This is the door's half of a pin hinge; two hinges 330 mm apart carry a 50 kg oven door whose centre is 580 mm from the pin. One hinge may see 870 N sideways and the full 490 N of weight.

Datum: the pin's axis at the hinge's mid-height. With the door shut, the side faces of door and body lie in one plane, 12 mm from the axis. The door has M6 threads 33 mm in front of the axis at heights -30, 0 and 30. The body's half has knuckles of 11 mm radius out to ±45 mm, with 46.5 mm between their 16 mm thrust faces; its plate's outer face is 4 mm from the axis toward the body, starting 12 mm behind it. Two flanged bushes go in your half: 13 mm outside, 10 mm long, flange 16 x 1.5 mm. The door must stop at 120°. 900 a year.

Knuckle, plate and stop in one piece would waste most of a milled block. At 900 a year a wax tool is worth having, so this is an investment casting in steel. Only the seat, the two thrust bosses, the bush bore and the screw holes are machined.

The plate is 8 mm thick and 90 mm high, and starts 12 mm from the axis, 1 mm clear of the body's knuckles. Three 6.6 mm holes take the M6 screws. At that row 870 N x 33 mm acts on 70 mm of remaining height, about 38 MPa.

The knuckle is 43 mm long over its bosses. With two 1.5 mm flanges that makes 46 mm, so the hinge has 0.5 mm of end play. The bore is 13 mm for the bushes.

For the stop, an 8 mm thick lug grows from the knuckle, turned by 120°. At full opening its flat lands on the outer face of the body's plate, so the door needs no separate stay.

CAD program (FreeCAD, mm):

```python
"""Hinge door leaf."""

import math
import FreeCAD as App
import Part
from FreeCAD import Vector

CLEAR = {3: 3.4, 4: 4.5, 5: 5.5, 6: 6.6, 8: 9, 16: 17.5, 18: 18.5}
DOOR_SWING = 120
HINGE_OFF = 12
LEAF_T, LEAF_W, LEAF_H, LEAF_SCREW_Y, LEAF_SCREW_Z = 8, 47, 90, 33, (-30, 0, 30)
KNUCKLE_R = 11
KNUCKLE_H = 43
LEAF_R, LEAF_WEB, HINGE_LUG, HINGE_LUG_T, THRUST_H, CAST_R = 5, 13, 22, 8, 1, 0.8
BUSH_D = 13
BUSH_FLANGE_D = 16
LEAF_FACES = (HINGE_OFF - LEAF_T, HINGE_OFF)
X, Z = Vector(1, 0, 0), Vector(0, 0, 1)


def prism(points, height):
    """A polygon of (x, y), extruded to both sides of the XY plane."""
    corners = [Vector(x, y, -height / 2) for x, y in points]
    return Part.Face(Part.makePolygon(corners + corners[:1])).extrude(Z * height)


def pin(d, height):
    """A cylinder on the hinge axis, centred on the XY plane."""
    return Part.makeCylinder(d / 2, height, Vector(0, 0, -height / 2))


def knuckle(lug):
    """The knuckle, with the web that ties it to its leaf."""
    face, seat = LEAF_FACES
    height = KNUCKLE_H - 2 * THRUST_H
    web = prism([(0, 0), (0, face - LEAF_WEB), (face, -LEAF_WEB), (seat, -LEAF_WEB), (seat, 0)], height)
    # the cylinder's seam is turned into the web
    barrel = pin(2 * KNUCKLE_R, height).rotated(Vector(), Z, -45)
    body = barrel.multiFuse([web, prism(lug, height).rotated(Vector(), Z, DOOR_SWING)]).removeSplitter()
    corners = [
        e for e in body.Edges
        if isinstance(e.Curve, Part.Line)
        and math.isclose(math.hypot(e.CenterOfMass.x, e.CenterOfMass.y), KNUCKLE_R, abs_tol=0.01)
    ]
    return body.makeFillet(CAST_R, corners)


def leaf():
    """The plate toward -y of the pin."""
    root = KNUCKLE_R + 1
    plate = Part.makeBox(LEAF_T, LEAF_W - root, LEAF_H, Vector(LEAF_FACES[0], -LEAF_W, -LEAF_H / 2))
    corners = [
        e for e in plate.Edges
        if math.isclose(e.CenterOfMass.y, -LEAF_W, abs_tol=0.01)
        and math.isclose(abs(e.CenterOfMass.z), LEAF_H / 2, abs_tol=0.01)
    ]
    return plate.makeFillet(LEAF_R, corners)


def door_leaf_casting():
    """Its lug lands on the body leaf when the door is fully open."""
    face = LEAF_FACES[0]
    lug = [(face, 0), (face, HINGE_LUG), (face - HINGE_LUG_T, HINGE_LUG), (1 - KNUCKLE_R, 0)]
    return leaf().multiFuse([knuckle(lug), pin(BUSH_FLANGE_D, KNUCKLE_H)]).removeSplitter()


part = door_leaf_casting().cut(pin(BUSH_D, KNUCKLE_H + 2))
for z in LEAF_SCREW_Z:
    part = part.cut(Part.makeCylinder(CLEAR[6] / 2, LEAF_T + 2, Vector(LEAF_FACES[0] - 1, -LEAF_SCREW_Y, z), X))

result = part.removeSplitter()
Part.show(result)
```
